The spray tank of a farm drone is a hollow HDPE moulding made without an inner mould, so its outside can't carry a crisp thread. This separate ring gives the filler its thread.

Heights from the tank's top, in mm:
- Tank stub: tapered, 87.1 outside at its foot and 86 near its top at 22, with a small fillet at the foot. The ring joins it for life and must be tight.
- Cap: thread 96 x 3. The innermost 5 of its bore has no thread and is about 92.5 wide.
- The cap's soft gasket presses on the end face at 22.

The cap is opened at every refill, in gloves, with chemicals about, in full sun. 3,000 a year.

To join the tank for life the ring should be of the tank's own plastic, so it is HDPE and can be welded on. It must be a light-stabilised grade, since plain HDPE turns brittle in full sun. At 3,000 a year it is turned from thick-walled tube, which also gives a cleaner thread than the tank's process could.

The bore follows the stub's 1.5 degree taper, but is 0.6 mm smaller all the way up, 86.4 mm at the bottom and 85.4 mm at the top. Heated and pushed down, the ring should wedge tight, so that the weld closes over the whole surface. A bore of the stub's own size can't be trusted to: nothing presses the melt together, and each mm further down gains only 0.05 mm across, while a moulded stub can scatter by some tenths. Bore and stub are both melted on a tapered heating tool, and the ring is pressed down until its end face is flush. The melt that squeezes up between the two is trimmed level once it is cold, since the gasket lies there. It starts 1 mm above the tank so that the fillet doesn't hold it off.

Outside, a land of 96 mm runs up to 15 mm for the thread. Above that a short cone leads to a plain pilot, 92.1 mm across and 5 mm high. It centres the cap before the threads meet, and ends up in the unthreaded end of the cap's bore. The end face is flush with the stub, so the gasket lies on both.

The model, in FreeCAD:

```python
"""Filler neck."""

from math import radians, tan

import FreeCAD as App
import Part
from FreeCAD import Vector

Z = Vector(0, 0, 1)
ORIGIN = Vector(0, 0, 0)


def slope(angle):
    return tan(radians(angle))


TANK_TOP = 335
FILLER_THREAD = (96, 3)
FILLER_TOP = 357
NECK_WALL, NECK_PILOT, NECK_TAPER = 5, 5, 1.5  # the threads lie on rings that are heated and wedged onto the tank's tapered stubs
NECK_SQUEEZE = 0.3  # the bore's radius is so much under the stub's, which presses the melt together


def turned(profile):
    """Revolves a profile of (radius, height) about a line."""
    points = [Vector(r, 0, z) for r, z in profile]
    return Part.Face(Part.makePolygon(points + points[:1])).revolve(ORIGIN, Z, 360)


d, pitch = FILLER_THREAD
length = FILLER_TOP - TANK_TOP
inside, pilot = d / 2 - NECK_WALL - NECK_SQUEEZE, d / 2 - 0.65 * pitch
result = turned([(inside + (length - 2) * slope(NECK_TAPER), 1), (d / 2, 1), (d / 2, length - NECK_PILOT - 2), (pilot, length - NECK_PILOT), (pilot, length),
                 (inside, length), (inside, length - 1)])

Part.show(result)
```
